- Keeps rain and wash water out of a robot's hull, at the opening in its rear deck through which all the connectors pass.
- Datum: x forward from the middle axle, y from the centreline.
- Deck below: opening from x −602 to −532, y ±185, with 10 mm corner radii.
- Panel above: flat, and held 2 mm off the deck by a metal floor that lies all round. That floor's own opening runs from x −610 to −524, y ±193.
- The sheets may bow a few tenths of a millimetre between screws; a light squeeze must still seal.
- The panel is lifted for repairs and put back.
- 10 a year.

Thin sheet metal cannot press hard on a seal; solid rubber would bow it between the screws. Closed-cell EPDM sponge gives way easily and does not soak up water where it is cut.

It is 3 mm thick when free. The metal floor stops the panel at 2 mm, so the sponge is always squeezed by a third, however hard the screws are pulled, and has a millimetre of spring for any bow in the sheets.

The frame is 7 mm wide all round. Its inner edge follows the deck's opening exactly, so nothing hangs into the way of the connectors. Its outer edge stays 1 mm inside the metal floor, which lets the sponge spread without being trapped.

It is cut in one piece from sheet, with round corners and no joints that could leak.

The part in FreeCAD (millimetres):

```python
"""Panel gasket. The metal floor lies round it, and stops the panel. z is up from the deck's top."""

import FreeCAD as App
import Part
from FreeCAD import Vector

GASKET_W = 7
TRAY_WINDOW = (-602, -532, 185)
SPONGE_FREE = 3


def oblong(u0, u1, v0, v1, radius):
    box = Part.makeBox(u1 - u0, v1 - v0, SPONGE_FREE, Vector(u0, v0, 0))
    corners = [e for e in box.Edges if e.BoundBox.ZLength > SPONGE_FREE / 2]
    return box.makeFillet(radius, corners)


def tray_window(more=0):
    back, front, half = TRAY_WINDOW
    return oblong(back - more, front + more, -half - more, half + more, 10 + more)


gasket = tray_window(GASKET_W).cut(tray_window())

result = gasket
Part.show(result)
```
